On top of an incubator cabinet, a removable lid covers the bay with the cooling unit and mains wiring. Liquid spilt on it must not run in at the front or the rear.
- Datum: x from the centre line, y back from the door frame's face, z from the lid's underside.
- It rests on two ledges, x ±350 to ±374 and y 24 to 791, with M4 threads at x ±360 and y 67.5, 407.5 and 747.5.
- Side panels: outer faces at x ±375, top edges at z -0.5. Nothing may stand out beyond them.
- Instrument fascia: its top sheet starts at y 0 just under the lid and falls forward by 3.2° to y -70. A foam tape, 9 mm wide, seals between the two at y -14.
- Back panel: outer face at y 815, top edge at z -2.5, air slots from z -35.5 downward.
- Taken off for service with a hand tool. It is wiped with detergent.
- 200 are needed each year.

Spills decide the lid's two ends. At the front it runs on to y -20, past the foam tape, which ends at -18.5. Drips land on the fascia's top sheet, which slopes away from the bay. At the rear it is folded down outside the back panel, and stands 10 mm off it. The fold reaches z -15, so it laps the panel's top edge by 12.5 mm and still ends 20 mm above the air slots. It also stiffens that edge.

A drop hanging from the fold's edge is some 4 mm thick. With only 1 mm of play it would bridge to the back panel and run down it into the air slots, toward the mains wiring. Across 10 mm it can't, and falls clear.

Over the middle 480 mm, drops land on the flat top of the rear cover, which guards more mains terminals and ends 2 mm short of the panel. The cover's designer is asked to seal that slit and the top's two corners with silicone.

Beside that cover, at x 315, drops would land on the cord's plug in the mains inlet and could creep along it to the live pins. The back panel's designer is asked for a small hood above the plug, sloped so that it sheds them to one side.

The lid is laser-cut and folded from 1 mm stainless 304, which stands wiping without paint. One straight fold needs no tooling.

It is 748 mm wide, so each side edge stays 1 mm inside the cabinet's outer face and can't catch on a doorway.

Six 5 mm holes take the M4 screws. They leave 0.5 mm all round, since the two ledges are welded in separately and their threads won't line up exactly.

CAD program (FreeCAD, mm):

```python
"""Lid. Laps over the fascia and folds down outside the back panel, so that spills run off.

Here y counts from the cabinet's mid-depth, 407.5 mm behind the door frame's face.
"""

import math

import FreeCAD as App
import Part
from FreeCAD import Vector

T = 1  # the usual folded sheet; inside radii are one thickness
WIDTH, DEPTH = 750, 815
LID_LAP = 20
DRIP_GAP = 10  # from back panel to fold; a hanging drop, some 4 mm thick, can't bridge it
LID_SCREWS = [(x, y) for x in (-360, 360) for y in (-340, 0, 340)]

side = WIDTH / 2 - T
front = -DEPTH / 2 - LID_LAP
back = DEPTH / 2 + DRIP_GAP


def point(y, z):
    """Point of the section, on the lid's left side."""
    return Vector(-side, y, z)


def bend(radius):
    """Quarter arc from the top of the lid to its back fold."""
    y, z = back - T, -T
    r = radius * math.sqrt(0.5)
    return Part.Arc(point(y, z + radius), point(y + r, z + r), point(y + radius, z)).toShape()


# Section of folded sheet
section = Part.Wire([
    Part.makeLine(point(front, 0), point(back - T, 0)),
    bend(T),
    Part.makeLine(point(back, -T), point(back, -15)),
    Part.makeLine(point(back, -15), point(back + T, -15)),
    Part.makeLine(point(back + T, -15), point(back + T, -T)),
    bend(2 * T),
    Part.makeLine(point(back - T, T), point(front, T)),
    Part.makeLine(point(front, T), point(front, 0)),
])
lid = Part.Face(section).extrude(Vector(2 * side, 0, 0))

holes = [Part.makeCylinder(2.5, 3 * T, Vector(x, y, -T)) for x, y in LID_SCREWS]
lid = lid.cut(Part.makeCompound(holes))

result = lid
Part.show(result)
```
